Under the lower end of a lamp frame's 45 mm square upright sits a short arm that carries a cross rail for cables behind it. Taking the upright's centre line as datum, the upright stands on the arm's upper side and is held by an M8 screw in its own end, turned from below with a 5 mm key; the cross rail, also 45 mm square, has its front face 100.5 mm behind and holds the arm by an M8 screw on the centre line, and an angle bracket with an M8 screw braces that corner. The arm carries about 10 N, one of them also takes a switch bracket on its side, its front end should finish flush with the upright under a 3 mm cap, and the yearly need is 120.

With only 10 N to carry, this arm is shaped by its joints. I use the same 45 mm slotted profile size as the upright and the rail, so that the faces line up and the corner bracket and switch bracket can be clamped in its grooves. The material is 6063-T6, sawn to length.

The upright's front face is 22.5 mm before its centre line. Less the 3 mm cap, the arm starts 19.5 mm before that line and ends at the rail, which makes it 120 mm long.

The upright's screw head lies in the arm's upper groove. A 7 mm cross hole, 19.5 mm from the front end, lets the key through to it. The rear end has an M8 thread 20 mm deep in the core for the rail's screw. The front end stays unthreaded and takes the cap's peg.

The part in build123d (millimetres):

```python
"""Lamp arm. z runs back along it from its front end, which lies 19.5 before the upright's centre line; y points down."""

from collections import namedtuple
from functools import cache
from build123d import *

P = 40  # cage, door and camera rails
LAMP_P = 45  # lamp frames
SLOT_W, LIP, SLOT_DEEP, SLOT_ROOM = 8.2, 4.5, 12.2, 20.4  # opening, lip, depth and width of the groove for slot 8 nuts
RIB, SKIN, EDGE_R = 2.2, 1.8, 3  # half the diagonal rib (measured along a side), outer wall, corner radius
CORE_D = 6.8  # core bore, tapping size of M8
CORE_TAP, FOOT_TAP, STAY_TAP = 20, 30, 16  # thread depths in the core
KEY_HOLE = 7  # the key reaches a core screw through this hole
CAP_T = 3
CLEAR = {4: 4.5, 5: 5.5, 6: 6.6, 8: 9}  # clearance holes
WIDTH, DEPTH, HEIGHT = 1160, 1500, 1600
CAGE_W = 960
PANE_T = 4
POST_FOOT = 20  # posts above the floor
FRAME_TOP = HEIGHT - PANE_T
TOP_Z, LOW_Z, WAIST_Z, BAY_Z = FRAME_TOP - P / 2, 120, 830, 1040  # centre lines of the rails
COLUMN_LOW_Z = 70
AXIS_Y = DEPTH / 2
BAY_PITCH = 330  # middle posts, centre to centre
MID_Y = (AXIS_Y - BAY_PITCH / 2, AXIS_Y + BAY_PITCH / 2)
ROOF_RAIL_Y = (AXIS_Y - 350, AXIS_Y + 350)  # centre lines of the roof's cross rails
COLUMN_X = WIDTH - P / 2
DOOR_X, DOOR_Z = (53, 902), (124, 1552)
CENTRE_X = 505  # centre line of the door's upright
FRAME_W = 330
FRAME_X = {"left": 154, "right": 531}
UPPER_BAR = (-238, 59)
LOWER_BAR = (-210, 57)
ARM_L = 120
LEFT_BRACKET_X = 100  # the left frames reach the left stile through spacers
LEFT_GAP = FRAME_X["left"] - LEFT_BRACKET_X
STUB_L = 57
CAMERA_RAIL = {"left": (56, 519), "right": (483, 899)}
CAMERA_ARM_X = {"left": 316, "right": 677}
CAMERA_ARM_END = -327
CAB_W = WIDTH - CAGE_W
Bar = namedtuple("Bar", "length taps holes size closed bore", defaults=((0, 0), (), P, False, CORE_D))
BOTH = (CORE_TAP, CORE_TAP)


def key_holes(way, start, *stations):
    return tuple((at - start, way, KEY_HOLE) for at in stations)


SIDE_HOLES = key_holes("y", POST_FOOT, LOW_Z, TOP_Z)
MID_FOOT = LOW_Z + P / 2
BAR_X = (LAMP_P / 2, FRAME_W - LAMP_P / 2)  # centre lines of a lamp frame's bars
BARS = {
    "Corner post": Bar(FRAME_TOP - POST_FOOT, (FOOT_TAP, 0), SIDE_HOLES + key_holes("x", POST_FOOT, LOW_Z, TOP_Z)),
    "Lock post": Bar(FRAME_TOP - POST_FOOT, (FOOT_TAP, 0), SIDE_HOLES + key_holes("x", POST_FOOT, COLUMN_LOW_Z, WAIST_Z, TOP_Z)),
    "Low side rail": Bar(DEPTH - 2 * P, BOTH, key_holes("y", P, *MID_Y, AXIS_Y)),
    "Top side rail": Bar(DEPTH - 2 * P, BOTH, key_holes("y", P, *MID_Y) + key_holes("x", P, *ROOF_RAIL_Y)),
    "Idle post": Bar(TOP_Z - LOW_Z - P, BOTH),
    "Drive post": Bar(TOP_Z - LOW_Z - P, BOTH, key_holes("y", MID_FOOT, WAIST_Z, BAY_Z)),
    "Drive rail": Bar(BAY_PITCH - P, BOTH),
    "Cross rail": Bar(CAGE_W - 2 * P, BOTH),
    "Leg": Bar(LOW_Z - P / 2 - POST_FOOT, (FOOT_TAP, CORE_TAP)),
    "Bearing beam": Bar(BAY_PITCH + P, holes=((P / 2, "x", CLEAR[8]), (BAY_PITCH + P / 2, "x", CLEAR[8]))),
    "Column post": Bar(WAIST_Z - P / 2 - POST_FOOT, (FOOT_TAP, CORE_TAP), key_holes("x", POST_FOOT, COLUMN_LOW_Z)),
    "Column top rail": Bar(CAB_W - CAP_T, (CORE_TAP, 0), key_holes("x", CAGE_W, COLUMN_X)),
    "Column low rail": Bar(CAB_W - P, BOTH),
    "Door stile": Bar(DOOR_Z[1] - DOOR_Z[0], holes=key_holes("x", DOOR_Z[0], DOOR_Z[0] + P / 2, DOOR_Z[1] - P / 2)),
    "Door rail": Bar(DOOR_X[1] - DOOR_X[0] - 2 * P, BOTH, key_holes("x", DOOR_X[0] + P, CENTRE_X)),
    "Door upright": Bar(DOOR_Z[1] - DOOR_Z[0] - 2 * P, BOTH),
    "Left camera rail": Bar(CAMERA_RAIL["left"][1] - CAMERA_RAIL["left"][0], holes=key_holes("y", CAMERA_RAIL["left"][0], CAMERA_ARM_X["left"])),
    "Right camera rail": Bar(CAMERA_RAIL["right"][1] - CAMERA_RAIL["right"][0]),
    "Left camera arm": Bar(-P - CAMERA_ARM_END, (0, CORE_TAP)),
    "Right camera arm": Bar(-CAP_T - CAMERA_ARM_END),
    "Upper lamp bar": Bar(UPPER_BAR[1] - UPPER_BAR[0], (CORE_TAP, 0), size=LAMP_P, closed=True),
    "Lower lamp bar": Bar(LOWER_BAR[1] - LOWER_BAR[0], (CORE_TAP, 0), size=LAMP_P, closed=True),
    "Lamp arm": Bar(ARM_L, (0, CORE_TAP), key_holes("y", CAP_T, LAMP_P / 2), LAMP_P),
    "Lamp cross rail": Bar(FRAME_W, holes=key_holes("y", 0, *BAR_X), size=LAMP_P),
    "Left lip": Bar(FRAME_W + LEFT_GAP, (STAY_TAP, 0), key_holes("x", -LEFT_GAP, *BAR_X), LAMP_P, True),
    "Right lip": Bar(FRAME_W, (STAY_TAP, 0), key_holes("x", 0, *BAR_X), LAMP_P, True),
    "Upper spacer": Bar(STUB_L, holes=((STUB_L / 2, "x", CLEAR[8]),), size=LAMP_P),
    "Lower spacer": Bar(LEFT_GAP, size=LAMP_P, bore=CLEAR[8]),
}
X, Y, Z = Vector(1, 0, 0), Vector(0, 1, 0), Vector(0, 0, 1)
UP, DOWN = (Align.CENTER, Align.CENTER, Align.MIN), (Align.CENTER, Align.CENTER, Align.MAX)
CUT = Mode.SUBTRACT


def seat(point, z_dir=Z, x_dir=None):
    """A place at a point, with the piece's z along z_dir."""
    return Plane(origin=point, z_dir=z_dir, x_dir=x_dir or (Y if abs(Vector(z_dir).X) > 0.9 else X)).location


def corners(w, h):
    return [(i * w / 2, j * h / 2) for i in (-1, 1) for j in (-1, 1)]


@cache
def profile_section(size, closed):
    """Four grooves, four corner hollows and a core bore. A closed profile has a skin over the groove that faces -y."""
    half, floor = size / 2, size / 2 - SLOT_DEEP
    with BuildSketch() as section:
        RectangleRounded(size, size, EDGE_R)
        for turn in (0, 90, 180, 270):
            mouth = half - SKIN if closed and turn == 180 else half + 1
            side = [(floor - RIB, floor), (SLOT_ROOM / 2, SLOT_ROOM / 2 + RIB), (SLOT_ROOM / 2, half - LIP), (SLOT_W / 2, half - LIP), (SLOT_W / 2, mouth)]
            Polygon(*side, *[(-x, y) for x, y in reversed(side)], align=None, rotation=turn, mode=CUT)
        hollow = half - SLOT_ROOM / 2 - 2 * SKIN
        with Locations(*corners(*[size - 2 * SKIN - hollow] * 2)):
            Rectangle(hollow, hollow, mode=CUT)
        Circle(CORE_D / 2, mode=CUT)
    return section.sketch


name = "Lamp arm"

bar = BARS[name]
with BuildPart() as piece:
    extrude(profile_section(bar.size, bar.closed), amount=bar.length)
    if bar.bore > CORE_D:
        Cylinder(bar.bore / 2, bar.length, align=UP, mode=CUT)
    for depth, end, align in zip(bar.taps, (0, bar.length), (UP, DOWN)):
        if depth:
            with Locations((0, 0, end)):
                Cylinder(4, depth, align=align, mode=CUT)  # M8
    for at, way, d in bar.holes:
        with Locations(seat((0, 0, at), X if way == "x" else Y)):
            Cylinder(d / 2, 2 * bar.size, mode=CUT)

result = piece.part
```
